A window cleaning robot sprays water at the glass, and this cover closes the lower part of its frame on that wet side, so that run-off falls past the electronics into a gutter below. It lies on a flat face of 20 mm tubes, 500 mm wide: uprights at ±240 and ±105 mm from the middle, and a rail along the bottom edge. Lid lips overhang the face from 363 mm above that edge, 4 mm in front of it, the lids' undersides lie at 370 mm, other brackets begin at 394 mm, the only loads are spray and wind, and 20 are made a year with 4 mm blind rivets as the frame's standard fastening.

The cover only sheds water, so weight and wet life decide. Polypropylene does not corrode, and needs no paint if the sheet is a UV-stabilised grade; the plain one turns brittle in the sun. At 1 mm the sheet weighs 0.5 × 0.37 m × 0.9 kg/m² = 0.17 kg; aluminium of the same thickness would weigh 0.5 kg.

It is a flat laser-cut blank, 500 × 369 mm, with 3 mm corners. The top edge reaches 6 mm up behind the lid's lips, so water from the lid falls outside the panel, and it ends 25 mm below the brackets. One millimetre slips easily into the 4 mm gap. The top edge stops 1 mm short of the lids' undersides. At the full 370 mm it would touch them, with no play for errors in the welded frame, and the rivet holes let the sheet shift by only 0.25 mm.

Eleven rivets hold it: three on each outer upright, two on each inner one and one in the middle of the bottom rail. The highest row lies at 350 mm, so that no rivet head comes under the lips. The holes are 4.5 mm for 4 mm rivets, which allows for small errors in the welded frame. It does not allow for heat: when 30 K warmer, the sheet outgrows the aluminium frame by about 0.48 m × 0.12 mm/(m K) × 30 K = 1.7 mm between the outer rivets, and the holes give 0.5 mm. It then bows some millimetres between the uprights, but still sheds the water.

The part in FreeCAD (millimetres):

```python
"""Back panel."""

import FreeCAD as App
import Part
from FreeCAD import Vector

WIDTH = 500
TUBE = 20
POST_X, DIVIDER_X = (WIDTH - TUBE) / 2, 105
BAY_H = 370  # height of the lids' undersides
CLEAR = {3: 3.4, 4: 4.5, 5: 5.5, 6: 6.6, 8: 8.4}
BACK_T, BACK_PLAY, BACK_RIVET_Z = 1, 1, (40, 195, 350)  # the play lies between top edge and lids
SIDES = (-1, 1)
BACK_HOLES = [(0, TUBE / 2)] + [(s * POST_X, z) for s in SIDES for z in BACK_RIVET_Z] + [(s * DIVIDER_X, z) for s in SIDES for z in (BACK_RIVET_Z[0], BACK_RIVET_Z[-1])]

panel = Part.makeBox(WIDTH, BACK_T, BAY_H - BACK_PLAY, Vector(-WIDTH / 2, 0, 0))
corners = [e for e in panel.Edges if abs(e.Length - BACK_T) < 1e-6]
panel = panel.makeFillet(3, corners)
holes = [Part.makeCylinder(CLEAR[4] / 2, BACK_T + 2, Vector(x, -1, z), Vector(0, 1, 0)) for x, z in BACK_HOLES]
panel = panel.cut(holes)

result = panel
Part.show(result)
```
